Below the cover of a robot's lift drive, a belt roller 84 mm in diameter and 54 mm long stays exposed, and fingers must be kept from the place where the belt runs onto it. From the middle of the roller's axis, an upright wall begins 10 mm behind and ends 45 mm below, with two M5 threads in its lower edge, 20 mm behind and 38 mm to each side; the belt runs upright 42 mm behind, then over the roller's top into the drive, and the cover's floor lies 23 mm above and ends 44 mm before the axis. The wall is open for 30 mm to each side of the middle, the drive's left side plate stands 67 mm to the left, and at the top of the lift a cap on the arm rises to 45 mm below the axis, 10 mm before the belt. A 35 mm round buffer, its axis 47 mm to the left and 27 mm below, comes from the front up to the wall at the end of each stroke. The drive shakes and is oily; 120 a year.

The roller is open to the front and from below, so the guard has two faces: a front and a floor, folded from one piece of 2 mm DC01. At 120 a year a laser blank with two bends, one for the front and one for a tongue at the belt, is the cheapest way to get them.

Both faces pass 3 mm from the roller, too close for a finger to get between. The front rises to 19 mm above the axis and ends just under the cover's floor, so no usable gap stays there. At its sides the floor stops 14 mm short of the belt, which needs its way down, as the arm's cap needs its way up. But a finger fits through 14 mm, and the rising belt runs onto the roller only 45 mm above the floor, so a floor that is flat all over would not keep fingers out. Its middle 54 mm are therefore a tongue, bent up by 30° from 13 mm behind the axis and ending 3 mm before the belt. It passes 3 mm from the roller and, at the top of the lift, 9 mm above the cap and 7 mm above the plate that clamps the belt to the arm. The guard goes on from below with the arm lowered. The tongue so stands at 60° to the belt; if it were steeper, the rising belt could wedge a finger under it.

Beside the tongue a finger can still come up behind the wall. At the height of the tongue's end 13 mm lie between roller and belt, and this space is open at both ends of the roller. Before the guard is made, the tongue needs an ear at each side, behind the wall and close to the roller's end, bent up to 10 mm below the axis, where roller and belt are only 1 mm apart.

The floor lies against the wall's lower edge, and two M5 screws from below hold it, so the guard comes off without touching the drive.

At the left the buffer needs room. Its edge comes to 29.5 mm from the middle, so the guard's front is cut off at 28 mm. That leaves 39 mm open up to the side plate, and fingers can reach round the roller's end to its top, where the falling belt runs onto it. The guard can't close this, as the buffer passes there. So the cover's designer is asked for a tongue on the cover's floor, above the buffer, 34 mm wide and running 51 mm further back, to 3 mm before the wall; the drive must not run without it.

The guard's floor is cut off at 35 mm, under the buffer's round side and 4 mm clear of it. From 2 mm before the wall's face it is wide again, to reach the left screw. If it were cut off at 28 mm like the front, only 3 mm of sheet beside the tongue's slit would hold the lug for that screw; now 7.6 mm do.

CAD program (CadQuery, mm):

```python
"""Roller guard. The middle of the roller's axis lies at (-23, -76, -45); +x is right, +y to the rear, +z up."""

import cadquery as cq

CLEAR = {3: 3.4, 4: 4.5, 5: 5.5, 6: 6.6, 8: 9, 10: 11, 12: 13.5, 16: 17.5, 20: 22}
WALL_REAR = -46
WALL_FRONT = -66
SIDE_BOTTOM = -20
WALL_BOTTOM = -90
GUARD_SCREWS = [(-61, -56), (15, -56)]


def slab(x0, x1, y0, y1, z0, z1):
    return cq.Workplane("XY", origin=(x0, y0, z0)).box(x1 - x0, y1 - y0, z1 - z0, centered=False)


def folded(start, end, path, t, r):
    """Sheet with one bend to the left: one face follows the path (y, z), the metal lies to its left, r is the inside radius."""
    a, b, c = [cq.Vector(*p) for p in path]
    n1, n2 = [cq.Vector(0, 0, 1).cross(leg.normalized()) for leg in (b - a, c - b)]
    inner = b + (n1 + n2) * (t / (1 + n1.dot(n2)))
    corners = [a, b, c, c + n2 * t, inner, a + n1 * t]
    middle = (start + end) / 2
    return (
        cq.Workplane("YZ", origin=(start, 0, 0))
        .polyline([(p.x, p.y) for p in corners])
        .close()
        .extrude(end - start)
        .edges(cq.selectors.NearestToPointSelector((middle, b.x, b.y)))
        .fillet(r + t)
        .edges(cq.selectors.NearestToPointSelector((middle, inner.x, inner.y)))
        .fillet(r)
    )


part = folded(-68, 22, [(-123, SIDE_BOTTOM - 6), (-123, WALL_BOTTOM - 2), (WALL_REAR - 2, WALL_BOTTOM - 2)], 2, 4)
part = part.cut(slab(-70, -51, -130, -115, WALL_BOTTOM - 2, 0))  # the front clears the buffer
part = part.cut(slab(-70, -58, -130, WALL_FRONT - 2, WALL_BOTTOM - 2, 0))  # so does the floor, which still holds the left screw's lug
part = part.cut(slab(-51, 5, WALL_FRONT + 1, WALL_REAR, WALL_BOTTOM - 2, WALL_BOTTOM))  # room for the tongue, with a slit at each side
part = part.union(
    folded(-50, 4, [(WALL_FRONT, WALL_BOTTOM - 2), (-63, WALL_BOTTOM - 2), (-37, WALL_BOTTOM + 13)], 2, 4)
)  # the tongue, bent up by 30 degrees to 3 before the belt
part = part.cut(
    cq.Workplane("XY", origin=(0, 0, WALL_BOTTOM)).pushPoints(GUARD_SCREWS).circle(CLEAR[5] / 2).extrude(-2)
)

result = part
```
